This is the fixed half of an air-driven slide table; 3,000 a year. Measure x from the centre plane, y back from its front face, z from the table top down to the base at z = 30.

- Two 12 mm pistons run at x = ±10, z = 22.3. Their seals are 12.5 mm across when free and go in from the rear.
- Plugs close both bore ends, held by 13 x 1 mm internal rings.
- Two rails, 7 x 160 mm, sit at x = ±13, z = 12.3, each with ten M2 screws at 15 mm pitch from y = 14.5, reaching 2.5 mm in.
- Fixing points: x = 0, y = 16 to 160 at 36 mm pitch, M5 from the base or M4 from above. 4 mm pins at x = 19.5, y = 16 and 88.
- M5 air ports on +x; two 4 mm round switches on −x.
- A stop bracket on +x, y = 2 to 13, pushes forward with 192 N.
- A rear bracket sits on the rear face, on four M4 screws at x = 0 and 20, z = 17.5 and 25, reaching 5.5 mm in.
- Dry air, proof 1.2 MPa.

Switch slots, rail seats and rough bores all run the full length, so at 3,000 a year I extrude 6063-T6, saw it to 172 mm and machine the rest. The die leaves stock on the base and the rail seats, and both are milled: ball rails bind on extruded faces, so the two seats and their inner flanks are cut in one clamping. The bores are finished from both ends, honed, hard anodised and polished for the seals.

The tight spot is between bores and rails. M2 threads only 3 mm deep leave 0.75 mm of wall. The base wall is 1.1 mm at its thinnest under pressure: 1.2 × 6.3 / 1.1 = 7 MPa.

One 2.3 mm drilling from each port crosses the web and feeds both bores. The front one is shifted 0.7 mm from its port's centre to clear the first mounting thread by 1.55 mm. For the last 19 mm the bore is at least 12.6 mm, so the seals pass the rear drilling unsqueezed, and 15 degree cones lead them into the 12 mm bore.

The stop bracket sits in a seat 0.5 mm deep, whose front wall backs up its screws.

The part in build123d (millimetres):

```python
"""Body. Its bores are honed, and polished to Ra 0.4 after hard anodising."""

import math
from build123d import *

WIDTH, HEIGHT = 50, 30
PITCH, HOLE_ROWS = 36, 5  # mounting holes
BORE_D, BORE_X = 12, 10
BORE_Z = 22.3  # the bores are bored true to the machined base, which keeps 0.75 mm of wall at the rail screws
SIDES = (-1, 1)
EDGE = 0.3  # broken edges and lead-ins
SLIP = 0.1
THREAD_PITCH = {2: 0.4, 2.5: 0.45, 4: 0.7, 5: 0.8, 8: 1}
TAP_DRILL = {2: 1.6, 4: 3.3, 5: 4.2, 8: 7}
DRILL_POINT = 140
THREAD_MOUTH = 0.15  # countersink beyond the major radius
M4_COUNTERBORE = 7.5
RAIL_X = 13
RAIL_W = 7
RAIL_LEN = 160
RAIL_Y, RAIL_PITCH, RAIL_HOLES = 2, 15, 10  # the end screws lie under the carriages at the ends of the stroke
RAIL_MID = RAIL_Y + RAIL_LEN / 2
GUIDE_H = 8
TOOL_DEPTH = 4.2
CARRIAGE_Z = TOOL_DEPTH + SLIP  # floor of the table's pockets
SEAT_Z = CARRIAGE_Z + GUIDE_H
BODY_LEN = 172
SEAT_DEPTH, SEAT_W = 1, 7.5  # rail seats; the inner flank is the reference edge
DECK_Z = SEAT_Z - SEAT_DEPTH
BODY_CORNER = 0.5
RELIEF_X, RELIEF_DEPTH = (6, 14.5), 0.3  # the base is relieved under the bores, with 45 degree flanks
VEE_X, VEE_W, VEE_DEPTH = 7, 2, 0.7  # a shallow groove along the middle land
SLOT_X, SLOT_ZS, SLOT_D, SLOT_MOUTH, SLOT_LIP = -22, (19, 25), 4.3, 3.1, 0.4  # for 4 mm round switches
MOUNT_Y, MOUNT_THREAD, MOUNT_COUNTERBORE_DEPTH = 16, 10, 4.3  # M5 from the base
MOUNT_YS = [MOUNT_Y + k * PITCH for k in range(HOLE_ROWS)]
DOWEL_D, DOWEL_SLOT, DOWEL_DEPTH, DOWEL_X = 4, 5, 4, 19.5  # for ISO 2338 4 mm dowels
MOUTH_D, MOUTH_DEPTH = 13, 6  # cover seats
LEAD_ANGLE = 15  # every step that a seal passes is a cone of this half angle
ENTRY_D, ENTRY_DEPTH = 12.6, 19  # the pistons go in from the rear, where the bore is wider than their seals until past the port
FRONT_STEPS = [(MOUTH_DEPTH, MOUTH_D, BORE_D)]
REAR_STEPS = [(MOUTH_DEPTH, MOUTH_D, ENTRY_D), (ENTRY_DEPTH, ENTRY_D, BORE_D)]
RING_Y = 1.9
RING_GROOVE_D = 13.6
RING_GROOVE_W = 1.1
PORT_REAR, PORT_SPAN, PORT_THREAD, PASSAGE_D = 17, 134.5, 5, 2.3  # M5x0.8 air ports
PORT_YS = (BODY_LEN - PORT_REAR - PORT_SPAN, BODY_LEN - PORT_REAR)
PASSAGE_SHIFT = 0.7  # the front drilling starts off its port's centre, 1.5 mm clear of the first mounting thread
PASSAGE_YS = (PORT_YS[0] + PASSAGE_SHIFT, PORT_YS[1])
RAIL_YS = [RAIL_MID + (k - (RAIL_HOLES - 1) / 2) * RAIL_PITCH for k in range(RAIL_HOLES)]
RAIL_THREAD = 3
KEY_DEPTH = 0.5  # seat of the side (stop) bracket
KEY_X = WIDTH / 2 - KEY_DEPTH
BRACKET_SCREW_ZS = (17.5, 25)
SIDE_Y = 2
SIDE_T = 11
SIDE_THREAD = 6.1
REAR_SCREW_XS = (0, 20)
REAR_THREAD = 6.6
PLUS_X = (1, 0, 0)
PLUS_Y = (0, 1, 0)
MINUS_Y = (0, -1, 0)
PLUS_Z = (0, 0, 1)
MINUS_Z = (0, 0, -1)


def facing(way, *points):
    """Places at the points, with their z turned that way."""
    across = PLUS_Y if way[0] else PLUS_X
    return [Plane(point, x_dir=across, z_dir=way).location for point in points]


def turned(*profile):
    """A solid of revolution about z, through (diameter, z) points."""
    with BuildPart() as solid:
        with BuildSketch(Plane.XZ):
            with BuildLine():
                Polyline(*[(d / 2, z) for d, z in profile], close=True)
            make_face()
        revolve(axis=Axis.Z)
    return solid.part


def point_length(d):
    return d / 2 / math.tan(math.radians(DRILL_POINT / 2))


def cone_length(wide, narrow):
    """The length of a seal's lead-in between two diameters."""
    return (wide - narrow) / 2 / math.tan(math.radians(LEAD_ANGLE))


def drill_depth(size, thread):
    """Full-diameter depth of the tap drill under a blind thread."""
    return thread + 1.5 * THREAD_PITCH[size] + 0.02


def tapped(size, thread, through=False):
    """The room of a tapped hole below z = 0: countersink, thread and, if blind, the drilled end."""
    mouth = [(0, 0), (size + 2 * THREAD_MOUTH, 0), (size, -THREAD_MOUTH), (size, -thread)]
    if through:
        return turned(*mouth, (0, -thread))
    d, depth = TAP_DRILL[size], drill_depth(size, thread)
    return turned(*mouth, (d, -thread), (d, -depth), (0, -depth - point_length(d)))


def plain_hole(d, length):
    return turned((0, 0), (d, 0), (d, -length), (0, -length))


def lead_in(d, size):
    return turned((0, 0), (d + 2 * size, 0), (d, -size), (0, -size))


def counterbored(hole, length, seat, sink):
    """The room of a screw hole with its counterbore, below z = 0."""
    return turned((0, 0), (seat, 0), (seat, -sink), (hole, -sink), (hole, -length), (0, -length))


def dowel_room(length):
    """The room of a locating hole or slot below z = 0, long along y, with its lead-in."""
    with BuildPart() as room:
        for grow, depth, taper in ((0, DOWEL_DEPTH, 0), (2 * EDGE, EDGE, 45)):
            with BuildSketch():
                if length > DOWEL_D:
                    SlotOverall(length + grow, DOWEL_D + grow, rotation=90)
                else:
                    Circle((DOWEL_D + grow) / 2)
            extrude(amount=-depth, taper=taper)
    return room.part


def cut(room, way, *points):
    """Takes a hole's room out of the piece at hand, at points of a face that looks that way."""
    with Locations(*facing(way, *points)):
        add(room, mode=Mode.SUBTRACT)


def break_ends(length, *heights):
    """Chamfers the cross edges at both ends of the profile at hand."""
    with Locations(*[(0, y, z) for y in (0, length) for z in heights]):
        Box(WIDTH, EDGE * math.sqrt(2), EDGE * math.sqrt(2), rotation=(45, 0, 0), mode=Mode.SUBTRACT)


def corners(sketch, *points):
    """The sketch's vertices at the points."""
    return [sketch.vertices().sort_by_distance((x, y, 0))[0] for x, y in points]


def body_section():
    """The extruded section in x and z: two bores, two switch slots, rail seats and the relieved base."""
    inner, outer = RELIEF_X
    with BuildSketch() as section:
        with Locations((0, (DECK_Z + HEIGHT) / 2)):
            Rectangle(WIDTH, HEIGHT - DECK_Z)
        chamfer(section.vertices(), BODY_CORNER)
        with Locations(*[(SLOT_X, z) for z in SLOT_ZS]):
            Circle(SLOT_D / 2, mode=Mode.SUBTRACT)
            Rectangle(SLOT_D, SLOT_MOUTH, align=(Align.MAX, Align.CENTER), mode=Mode.SUBTRACT)
        chamfer(corners(section, *[(-WIDTH / 2, z + s * SLOT_MOUTH / 2) for z in SLOT_ZS for s in SIDES]), SLOT_LIP)
        for s in SIDES:
            relief = [(inner, HEIGHT), (inner + RELIEF_DEPTH, HEIGHT - RELIEF_DEPTH), (outer - RELIEF_DEPTH, HEIGHT - RELIEF_DEPTH), (outer, HEIGHT)]
            Polygon(*[(s * x, z) for x, z in relief][::s], align=None, mode=Mode.SUBTRACT)
            with Locations((s * (RAIL_X - RAIL_W / 2 + SEAT_W / 2), DECK_Z + SEAT_DEPTH / 2)):
                Rectangle(SEAT_W, SEAT_DEPTH, mode=Mode.SUBTRACT)
            with Locations((s * BORE_X, BORE_Z)):
                Circle(BORE_D / 2, mode=Mode.SUBTRACT)
        Polygon((VEE_X - VEE_W / 2, HEIGHT), (VEE_X, HEIGHT - VEE_DEPTH), (VEE_X + VEE_W / 2, HEIGHT), align=None, mode=Mode.SUBTRACT)
    return section.sketch


def cover_seat(*steps):
    """The room of a bore's mouth below z = 0: ring groove and seat, then a cone at each step (depth, from diameter, to diameter)"""
    cones = [point for depth, wide, narrow in steps for point in ((wide, -depth), (narrow, -depth - cone_length(wide, narrow)))]
    return turned((0, 0), (MOUTH_D + 2 * EDGE, 0), (MOUTH_D, -EDGE), (MOUTH_D, -RING_Y), (RING_GROOVE_D, -RING_Y),
                  (RING_GROOVE_D, -RING_Y - RING_GROOVE_W), (MOUTH_D, -RING_Y - RING_GROOVE_W), *cones, (0, cones[-1][1]))


with BuildPart() as body:
    extrude(Plane.XZ * body_section(), amount=BODY_LEN, dir=PLUS_Y)
    break_ends(BODY_LEN, DECK_Z, HEIGHT)
    cut(cover_seat(*FRONT_STEPS), MINUS_Y, *[(s * BORE_X, 0, BORE_Z) for s in SIDES])
    cut(cover_seat(*REAR_STEPS), PLUS_Y, *[(s * BORE_X, BODY_LEN, BORE_Z) for s in SIDES])
    for way, y in ((MINUS_Y, 0), (PLUS_Y, BODY_LEN)):
        cut(lead_in(SLOT_D, EDGE), way, *[(SLOT_X, y, z) for z in SLOT_ZS])
    # Mounting and locating holes
    cut(tapped(5, MOUNT_THREAD, through=True), PLUS_Z, *[(0, y, HEIGHT) for y in MOUNT_YS])
    cut(counterbored(TAP_DRILL[5], HEIGHT - DECK_Z, M4_COUNTERBORE, MOUNT_COUNTERBORE_DEPTH), MINUS_Z, *[(0, y, DECK_Z) for y in MOUNT_YS])
    cut(dowel_room(DOWEL_D), PLUS_Z, (DOWEL_X, MOUNT_YS[0], HEIGHT))
    cut(dowel_room(DOWEL_SLOT), PLUS_Z, (DOWEL_X, MOUNT_YS[2], HEIGHT))
    # Rail screws
    cut(tapped(2, RAIL_THREAD), MINUS_Z, *[(s * RAIL_X, y, SEAT_Z) for s in SIDES for y in RAIL_YS])
    # Each port's drilling runs on through the web and feeds both bores; no squeezed seal ever crosses one
    cut(tapped(5, PORT_THREAD), PLUS_X, *[(WIDTH / 2, y, BORE_Z) for y in PORT_YS])
    cut(plain_hole(PASSAGE_D, WIDTH / 2 + BORE_X), PLUS_X, *[(WIDTH / 2, y, BORE_Z) for y in PASSAGE_YS])
    # Seat and screws of the side bracket, screws of the rear bracket
    with Locations((WIDTH / 2, SIDE_Y + SIDE_T / 2, HEIGHT / 2)):
        Box(2 * KEY_DEPTH, SIDE_T + SLIP, HEIGHT, mode=Mode.SUBTRACT)
    cut(tapped(4, SIDE_THREAD), PLUS_X, *[(KEY_X, SIDE_Y + SIDE_T / 2, z) for z in BRACKET_SCREW_ZS])
    cut(tapped(4, REAR_THREAD), PLUS_Y, *[(x, BODY_LEN, z) for x in REAR_SCREW_XS for z in BRACKET_SCREW_ZS])

result = body.part
```
